When our powered knee brace straightens the leg, it pushes back on the front of the shin. You're designing the rigid cuff that does this on the left leg. Origin on the knee axis, x rearward, y toward the leg, z up; mm.

It bolts to a block with a flat at y = 27 and M5 threads at x −6, z −88 and −106. From x = −13 forward to −50 the block has a saddle of radius 49 about (−13, 76), z −114 to −82. The shin, behind a 5 mm cushion, pushes forward with 514 N at y = 87, z −102. A 25 x 1.5 strap has to be anchored at the rear edge and run round the calf to a buckle. The buckle's seat, at the strap's height of z −102, fits a 49 radius at (−61.3, 67.5), and it has two M3 nuts 14 apart along the curve. Sweat and rain; 150 a year.

The cuff is a cantilever: held at the side, pushed at the front. The worst section is at the saddle's tip, 43 mm from the force, with 22 N m. A strip 64 mm high and 4 mm thick has a section modulus of 171 mm³ there, so it sees about 130 MPa. That is comfortable for 7075-T6, which is why I choose it. Bare, this alloy pits in sweat, so the cuff is painted once it is drilled.

It is laser-cut, rolled and then drilled in a jig. The strip is about 165 mm long, with 22 mm flats at the side and front joined by curves of 49 mm outer radius, so it lies on the saddle. It runs on 40° past the front, toward the inner side, so that the shin stays in it. Corners are rounded to 22 mm.

All four screws are countersunk from inside, under the cushion. At the rear edge a 5 × 27 mm slot leaves a bar about 8 mm wide, and the strap loops round that with no extra hardware.

CAD program (FreeCAD, mm):

```python
"""Left shin cuff."""

import math

import FreeCAD as App
import Part
from FreeCAD import Vector

CLEAR = {2: 2.2, 2.5: 2.8, 3: 3.4, 4: 4.5, 5: 5.5}
SUNK_HEAD = {3: 6.72, 5: 11.2}  # ISO 10642
KNUCKLE_HALF = 13
BLADE_T = 6
BLOCK_T = 8
BLOCK_Y = KNUCKLE_HALF + BLADE_T
SHIN_CUFF_SCREWS = [(-6, -88), (-6, -106)]
SHIN = ((-2, 87), (22, 22), 49)
SHIN_Z = -102  # the strap's middle
SHIN_BUCKLE = 80  # degrees round from the outer side
SHIN_CUFF_T = 4
SHIN_CUFF_H = 64
STRAP_BAR = -8
STRAP_SLOT = (5, 27)
BUCKLE_SCREWS = (-7, 7)
CUFF_SAG = 0.25
CUFF_PROUD = 2

FIRST, LAST = -18, 130  # the cuff's ends, in degrees round from the outer side
MIDDLE_R = SHIN[2] - SHIN_CUFF_T / 2
# The strip's middle, step by step: length, bend in degrees
STEPS = [
    (MIDDLE_R * math.radians(-FIRST), -FIRST),
    (SHIN[1][0], 0),
    (MIDDLE_R * math.radians(90), 90),
    (SHIN[1][1], 0),
    (MIDDLE_R * math.radians(LAST - 90), LAST - 90),
]
LENGTH = sum(length for length, _ in STEPS)


def turned(x, y, angle):
    c, s = math.cos(math.radians(angle)), math.sin(math.radians(angle))
    return x * c - y * s, x * s + y * c


def shift(x, y, z):
    return App.Placement(Vector(x, y, z), App.Rotation())


def turn(axis, angle):
    return App.Placement(Vector(), App.Rotation(axis, angle))


def sunk_hole(place, way, d, depth, proud=0):
    """A hole that runs that way, for a countersunk screw whose head lies at the place; a curved face may stand so far proud of it."""
    top = place - way * proud
    lead_in = (SUNK_HEAD[d] - CLEAR[d]) / 2 + proud
    return [
        Part.makeCylinder(CLEAR[d] / 2, depth + proud, top, way),
        Part.makeCone(CLEAR[d] / 2 + lead_in, CLEAR[d] / 2, lead_in, top, way),
    ]


def corner(cuff, angle):
    """The centre of a cuff's curve at that angle: 0 is the outer side, 90 the front, 180 the inner side."""
    (x, y), (dx, dy), _ = cuff
    sx, sy = ((-1, -1), (-1, 1), (1, 1), (1, -1))[int(angle // 90) % 4]
    return x + sx * dx / 2, y + sy * dy / 2


def on_cuff(cuff, angle, z=0):
    """A place on a cuff's outer face: z outward, x on round it."""
    out = Vector(*turned(0, -1, -angle), 0)
    along = Vector(*turned(-1, 0, -angle), 0)
    return App.Placement(Vector(*corner(cuff, angle), z) + out * cuff[2], App.Rotation(along, out.cross(along), out, "ZXY"))


def at(s):
    """The place s along the strip's middle."""
    place = on_cuff(SHIN, FIRST, SHIN_Z) * shift(0, 0, -SHIN_CUFF_T / 2)
    for length, angle in STEPS:
        share = min(max(s / length, 0), 1)
        if angle:
            place = place * shift(0, 0, -MIDDLE_R) * turn(Vector(0, 1, 0), angle * share) * shift(0, 0, MIDDLE_R)
        else:
            place = place * shift(length * share, 0, 0)
        s -= length
    return place


def strip(height):
    """The bent strip with square corners."""
    def point(s, z):
        return at(s).multVec(Vector(0, height / 2, z))

    def side(z):
        edges, mark = [], 0
        for length, angle in STEPS:
            a, b, c = [point(mark + length * k / 2, z) for k in range(3)]
            edges.append((Part.Arc(a, b, c) if angle else Part.LineSegment(a, c)).toShape())
            mark += length
        return edges

    t = SHIN_CUFF_T / 2
    start, end = [Part.LineSegment(point(s, -t), point(s, t)).toShape() for s in (0, LENGTH)]
    profile = Part.Wire(side(t) + [end] + side(-t)[::-1] + [start])
    return Part.Face(profile).extrude(Vector(0, 0, height))


def round_ends(height, radius):
    """The waste at the corners of its blank: the cut stays square to the strip where that is bent."""
    t = SHIN_CUFF_T + 1
    panel = Part.makePolygon([Vector(x, 0, z) for x, z in ((0, t), (radius / 2, t), (radius / 2, -t), (0, -t), (0, t))])
    waste = []
    for end, out in ((0, -1), (1, 1)):
        for up in (-1, 1):
            s, y = LENGTH * end - out * radius, up * (height / 2 - radius)
            sections = []
            for angle in range(0, 91, 15):
                dx, dy = turned(radius + 0.05, 0, angle)
                place = at(s + out * dx) * shift(0, y + up * dy, 0) * turn(Vector(0, 0, 1), up * (90 + out * (angle - 90)))
                sections.append(panel.transformed(place.toMatrix()))
            waste.append(Part.makeLoft(sections, True, False, False, 8))
    return waste


def strap_slot():
    width, height = STRAP_SLOT
    depth = 4 * SHIN_CUFF_T
    slot = Part.makeBox(width, height, depth, Vector(0, -height / 2, -depth / 2))
    slot = slot.makeFillet(1, [e for e in slot.Edges if abs(e.Length - depth) < 1e-6])
    return slot.transformed(on_cuff(SHIN, STRAP_BAR, SHIN_Z).toMatrix())


def make_left_shin_cuff():  # 130 MPa at the saddle's tip at peak torque
    cuff = strip(SHIN_CUFF_H)
    cuts = round_ends(SHIN_CUFF_H, 22)
    for x, z in SHIN_CUFF_SCREWS:
        cuts += sunk_hole(Vector(x, BLOCK_Y + BLOCK_T + SHIN_CUFF_T, z), Vector(0, -1, 0), 5, SHIN_CUFF_T)
    buckle = on_cuff(SHIN, SHIN_BUCKLE, SHIN_Z)
    out = buckle.Rotation.multVec(Vector(0, 0, 1))
    for x in BUCKLE_SCREWS:
        cuts += sunk_hole(buckle.multVec(Vector(x, 0, -SHIN_CUFF_T - CUFF_SAG)), out, 3, SHIN_CUFF_T, CUFF_PROUD)
    cuts.append(strap_slot())
    for tool in cuts:
        cuff = cuff.cut(tool)
    return cuff.removeSplitter()


result = make_left_shin_cuff()
Part.show(result)
```
